Carries the positive leg of a type K thermocouple through a vacuum wall. Distances are from its tip on the air side.

- Both ends take push-on sockets for 0.056 inch (1.42) pins; the chamber end may instead be spot welded to thermocouple wire.
- It is sealed and held between 14.7 and 16.3, in a nickel-plated bore of 1.5, by a joint made near 920 °C.
- From there to 25 it slides in a 1.7 hole, and at about 111 it passes a loose 1.55 hole.
- The chamber end must lie between 125 and 150.
- The two ends may differ in temperature; this must add no error to the reading.
- Ultra-high vacuum, 450 °C bake.
- 2,000 a year.

Any other metal between the thermocouple's positive wire and the plug would lose or add voltage whenever the ends differ in temperature. The pin is therefore the same alloy as the wire, type KP, in one unbroken length. It has to be bought as certified thermocouple wire; a general nickel-chromium grade gives a different voltage.

Wire of 1.5 is straightened, cut and ground centreless to 1.42, which suits the sockets and leaves 0.04 round the pin for filler in the seal. I leave it unplated and choose a filler with palladium, which wets the freshly ground alloy. The length is 133.5. Both ends are fully rounded, so sockets find them easily. There is no shoulder or groove: the seal alone fixes the pin, and the rest is free to grow.

CAD program (build123d, mm):

```python
"""Positive pin."""

from build123d import *

PIN_D = 1.42  # for the 0.056 inch sockets of five-pair thermocouple plugs; ordinary size 16 sockets are too wide
PIN_L = 133.5

with BuildPart() as pin:
    with BuildSketch(Plane.XZ):
        with Locations((0, PIN_L / 2)):
            SlotOverall(PIN_L, PIN_D, rotation=90)
        split(bisect_by=Plane.YZ)
    revolve(axis=Axis.Z)

result = pin.part
```
